A small sensor pod hangs beside one of the rover's tracks, on two parallel bars. Design the bar; four a year.

Datum is the middle of the track's spine, measured sideways toward the pod. The spine there is hollow, 80 mm wide outside, with 5 mm walls and a 20 mm reamed hole in both. The bar must sit tight in both holes and is pushed in from the pod's side. The pod's bracket lies against its end at 146 mm and has a 9 mm hole on the bar's axis.

Pod and bracket weigh well under a kilogram, but allow for a knock of 200 N on one bar's end. It lives in mud and water, and must not work loose with vibration.

A knock at the end bends the bar where it leaves the spine: 200 N × 106 mm = 21 N·m. On a 19.6 mm bar that is 29 MPa, so 6061-T6 is ample and stays light.

Gripping both walls, 75 mm apart between their middles, keeps the bar square without a flange or screw. It is turned to 20.04 mm from -41 to 40 mm for a press fit in both 20 mm holes. It stands 1 mm past the far wall, so that the chamfered tip lies outside and the whole wall grips.

The rest is 19.6 mm, reached by a short taper. Only the part inside the spine then needs a close tolerance.

The pod's end is faced at 146 mm and tapped M8, with 20 mm of thread, for one screw through the bracket. The other end needs no thread and has none.

The model, in CadQuery:

```python
"""Pod bar."""

import cadquery as cq

TAP_DRILL = {3: 2.5, 4: 3.3, 5: 4.2, 6: 5, 8: 6.8, 10: 8.5, 16: 14.5}
CORE_TAP = 20
LINK_TUBE = (80, 60, 5)
OUTRIGGER_D = 20
POD_Y = 146

LINK_W, LINK_H, LINK_WALL = LINK_TUBE
start = -LINK_W / 2 - 1
end = POD_Y

press, free, wall = OUTRIGGER_D + 0.04, OUTRIGGER_D - 0.4, LINK_W / 2
points = [
    (0, start),
    (press - 1, start),
    (press, start + 0.5),
    (press, wall),
    (free, wall + 2),
    (free, end - 0.5),
    (free - 1, end),
    (0, end),
]

result = (
    cq.Workplane("XZ")
    .polyline([(d / 2, z) for d, z in points])
    .close()
    .revolve(360, (0, 0), (0, 1))
    .faces(">Z")
    .workplane(origin=(0, 0, end))
    .cboreHole(TAP_DRILL[8], 8, CORE_TAP, 25)
)
```
